- An idler between the sun and the ring of a wheel's reduction gear; three share the load.
- Mates: a sun of 20 teeth, shifted out by 0.5 module, and a ring of 100 teeth, shifted in toward the wheel's axis by 0.5 module. Module 1, pressure angle 20°, centre distance 30 mm.
- Datum: z = 0 on the gear's inboard face. The ring's teeth run from z = 0 to 10.
- Bearing: 608, 22 mm outside and 7 mm wide, from z = 1.5 to 8.5, pressed in from the outboard side. The pin's circlip, 14 mm across, lies just inboard of it.
- A fixed carrier stands at z = 11.5, the motor's rotor at z = -2.5; within 15 mm of the wheel's axis its boss reaches z = -0.5.
- Peak load: 200 N at each mesh, so 400 N on the bearing. Up to 440 rpm, both directions, greased for life.
- 1,200 a year.

Forty teeth fit the ring and sun at a 30 mm centre distance. They are shifted in by half a module to match the sun, which makes the tip circle 41 mm and the root 36.5 mm.

Each tooth is loaded on both flanks in every turn. At 200 N over a 10 mm face, with a form factor of 0.35, the root sees about 57 MPa. That is light for case-hardened 16MnCr5; the hard skin is there for wear. The blank is turned, the teeth are hobbed, and the bearing seat is ground after hardening to 21.99 mm.

Between seat and tooth root 7.25 mm of steel remain, so the press fit hardly disturbs the teeth. A lip 1.5 mm thick stops the bearing. Its 19.5 mm bore touches only the outer ring and leaves room for the circlip. Both faces are chamfered at the tips.

The model, in FreeCAD:

```python
"""Planet gear."""

import math
import FreeCAD as App
import Part
from FreeCAD import Vector

BEARING_PRESS = 0.01
MODULE, PRESSURE_ANGLE, BACKLASH = 1, 20, 0.08
PLANET_TEETH = 40
SHIFT = 0.5
GEAR_W = 10
PLANET_BEARING, PLANET_LIP, PLANET_LIP_BORE = (8, 22, 7), 1.5, 19.5  # 608


def polar(r, angle):
    return Vector(r * math.cos(math.radians(angle)), r * math.sin(math.radians(angle)), 0)


def seat_d(bearing):
    """The bore that a bearing's outer ring is pressed into."""
    return bearing[1] - BEARING_PRESS


def half_section(corners):
    """Half the section of a round piece: corners are (diameter, z), with a chamfer third."""
    sharp = [Vector(d / 2, 0, z) for d, z, *_ in corners]
    points = []
    for i, (d, z, *edge) in enumerate(corners):
        if edge:
            for neighbour in (sharp[i - 1], sharp[(i + 1) % len(sharp)]):
                points.append(sharp[i] + (neighbour - sharp[i]).normalize() * edge[0])
        else:
            points.append(sharp[i])
    return Part.Face(Part.makePolygon(points + points[:1]))


def gear_outline(teeth, shift, addendum=1.0, dedendum=1.25, backlash=BACKLASH):
    """Involute teeth, the first on +X."""
    pitch = MODULE * teeth / 2
    base = pitch * math.cos(math.radians(PRESSURE_ANGLE))
    tip, root = pitch + (shift + addendum) * MODULE, pitch + (shift - dedendum) * MODULE
    thick = MODULE * (math.pi / 2 + 2 * shift * math.tan(math.radians(PRESSURE_ANGLE))) - backlash
    involute = lambda r: math.degrees(math.tan(math.acos(base / r)) - math.acos(base / r))
    half = lambda r: math.degrees(thick / 2 / pitch) + involute(pitch) - involute(r)
    foot = max(base, root)
    edges = []
    for k in range(teeth):
        middle = 360 * k / teeth
        start, end = middle - half(foot), middle + half(foot)
        if foot > root:
            edges.append(Part.makeLine(polar(root, start), polar(foot, start)))
        edges.append(Part.Arc(*[polar(r, middle - half(r)) for r in (foot, (foot + tip) / 2, tip)]).toShape())
        edges.append(Part.Arc(*[polar(tip, middle + a) for a in (-half(tip), 0, half(tip))]).toShape())
        edges.append(Part.Arc(*[polar(r, middle + half(r)) for r in (tip, (foot + tip) / 2, foot)]).toShape())
        if foot > root:
            edges.append(Part.makeLine(polar(foot, end), polar(root, end)))
        edges.append(Part.Arc(polar(root, end), polar(root, middle + 180 / teeth),
                              polar(root, start + 360 / teeth)).toShape())
    return Part.Face(Part.Wire(edges))


PLANET_TIP_D = MODULE * (PLANET_TEETH + 2 - 2 * SHIFT)

PLANET_SECTION = [(PLANET_LIP_BORE, 0), (PLANET_TIP_D, 0, 0.4), (PLANET_TIP_D, GEAR_W, 0.4), (seat_d(PLANET_BEARING), GEAR_W, 0.5),
                  (seat_d(PLANET_BEARING), PLANET_LIP), (PLANET_LIP_BORE, PLANET_LIP)]

blank = half_section(PLANET_SECTION).revolve(Vector(0, 0, 0), Vector(0, 0, 1), 360)
# turn the seam of the round faces into a gap between two teeth
blank.rotate(Vector(0, 0, 0), Vector(0, 0, 1), 180 / PLANET_TEETH)

# the teeth stand past the blank at the tips and at both ends
teeth = gear_outline(PLANET_TEETH, -SHIFT, addendum=1.1).extrude(Vector(0, 0, GEAR_W + 2))
teeth.translate(Vector(0, 0, -1))

result = blank.common(teeth)
Part.show(result)
```
